- Lower half of a clamp that holds a drone's landing-gear tube under the hull. Four per aircraft, 480 a year.
- The tube is 22 mm across, highly stressed beside the clamp, and must not be drilled.
- Datum: top of the flat payload plate below. The tube's axis runs parallel to it, 13 mm up.
- The upper half ends 0.1 mm above the tube's axis. It has an M4 thread 15 mm to one side of the axis.
- An M5 bolt, 15 mm to the other side, runs down through hull, both halves and plate.
- The plate must lie flat against this half, and the gear must hold together as a unit when the M5 bolts are out.
- When one foot lands first, the tube presses down here with 780 N.
- Wet grass, grit.

Nothing may pass through the tube, so the clamp has to grip by friction with its fasteners alongside. The cap is a 42 × 16 × 12.9 mm block of 6061-T6, milled with a 22 mm half-round and anodised.

The half-round's centre lies 13 mm from the back, but the cheeks stop at 12.9. With the upper half also 0.1 mm short, the pair nips the tube by 0.2 mm before the cheeks meet. The clamp cannot be overtightened onto a thin tube.

Under the tube 2 mm of metal remains. Over 22 × 16 mm the 780 N makes a bearing pressure of 2.2 MPa. The plate itself hangs on the M5 bolts and backs this web only a little, so the web has to carry the load in bending between the cheeks, which the tightened screws hold. As a built-in beam with all the load at mid-span it sees 780 × 22 / 8 = 2145 N mm. On 16 × 2² / 6 = 10.7 mm³ that makes 201 MPa, against a yield of about 275 MPa. The true stress is lower, since the tube spreads the load and the metal thickens toward the cheeks.

The M5 bolt has a 5.5 mm hole, which leaves 1.25 mm to the bore. The M4 hole is countersunk in the back, so its screw lies flush above the plate and holds the clamp shut while the gear is off.

The part in CadQuery (millimetres):

```python
"""Saddle cap."""

import cadquery as cq

CLAMP_BOLT_X = 15
HOOP_D = 22
SADDLE_W, SADDLE_L, SADDLE_H, SADDLE_BACK = 42, 16, 12.9, 2  # a pair's cheeks meet once they have nipped the tube by 0.2
M4_CLEAR = 4.5
M5_CLEAR = 5.5
M4_SINK = 8.96
SADDLE_BOLT, SADDLE_SCREW = ((side * CLAMP_BOLT_X, 0) for side in (1, -1))


def clamp_half():
    """Its back lies on the plate at y = 0, y points up, and the landing-gear tube (HOOP) runs along z."""
    tube = (
        cq.Workplane("XY")
        .center(0, SADDLE_BACK + HOOP_D / 2)
        .circle(HOOP_D / 2)
        .extrude(SADDLE_L, both=True)
    )
    return (
        cq.Workplane("XY")
        .box(SADDLE_W, SADDLE_H, SADDLE_L, centered=(True, False, True))
        .cut(tube)
        .copyWorkplane(cq.Workplane("XZ"))
        .pushPoints([SADDLE_BOLT])
        .hole(M5_CLEAR)
    )


cap = (
    clamp_half()
    .copyWorkplane(cq.Workplane("XZ"))
    .pushPoints([SADDLE_SCREW])
    .cskHole(M4_CLEAR, M4_SINK, 90)
)

result = cap
```
